A traction motor swivels ±90° with its wheel, and its cables leave upward. Design the support that holds their clamp on top of the motor's brake.

Datum: the centre of the brake's top face, on the steering axis. The brake offers two M6 threads, 15 deep, at x ±12, y 52. Its face has a radius of 75. An encoder sits in the middle: 56 × 30 mm, 24 high, with a flange 80 × 14; its leads leave upward.

The clamp is a two-part block 59 wide, 30 high and 42 thick, with a 26 mm bore halfway through its thickness and two M6 screws 40 apart. The bore must stand upright within 5 mm of the steering axis. A shelf passes 205 mm above the brake. Allow for a 200 N sideways pull on the cables. 300 a year.

The clamp belongs over the encoder, but the only threads are 52 mm off the axis. An L-shaped strap bridges that: the foot lies on the brake, and the upright stands between foot and encoder. Its clamp face is at y 18, so the bore comes at 18 − 21 = −3 mm, practically on the steering axis, and the cables mostly twist instead of swinging.

I laser-cut it from 6 mm S355, 60 mm wide, and bend it once with a 9 mm inner radius. Two M6 threads go straight through the upright at 112 mm height. The clamp's lower edge is then at 97 mm, which leaves 73 mm above the encoder for its leads to bend inward. The top ends at 130 mm, well under the shelf.

A 200 N pull at the clamp bends the root with 200 × 106 = 21 N m. Over 60 × 6² / 6 = 360 mm³ that is 59 MPa. Zinc plating protects it.

The part in CadQuery (millimetres):

```python
"""Motor cable strap.

The origin lies on the brake's top face at the brief's y 24, under the upright's face toward the foot.
x runs along the brief's y, y along its -x, and z up.
"""

import cadquery as cq

CLEAR = {4: 4.5, 6: 6.6, 8: 9, 10: 11, 12: 13.5, 16: 17.5, 20: 22, 22: 22.5}
STAND_T = 6
CABLE_CLAMP = (26, 59, 42, 40)
STRAP_H = 130
CLAMP_DROP = 18
SIDES = (-1, 1)  # left, right


def two(w, h, at=(0, 0)):
    return [(at[0] + a * w / 2, at[1] + a * h / 2) for a in SIDES]


def cable_stand(height):
    r = 1.5 * STAND_T
    strap = (
        cq.Workplane("XZ")
        .moveTo(-STAND_T, height)
        .lineTo(-STAND_T, STAND_T + r)
        .tangentArcPoint((r, 0), relative=False)
        .lineTo(42, 0)
        .lineTo(42, STAND_T)
        .lineTo(r, STAND_T)
        .tangentArcPoint((0, STAND_T + r), relative=False)
        .lineTo(0, height)
        .close()
        .extrude(30, both=True)
    )
    foot_holes = (
        cq.Workplane("XY")
        .pushPoints(two(0, 24, (28, 0)))
        .circle(CLEAR[6] / 2)
        .extrude(STAND_T)
    )
    clamp_holes = (
        cq.Workplane("YZ")
        .pushPoints(two(CABLE_CLAMP[3], 0, (0, height - CLAMP_DROP)))
        .circle(6 / 2)
        .extrude(-STAND_T)
    )
    return strap.cut(foot_holes).cut(clamp_holes)


result = cable_stand(STRAP_H)
```
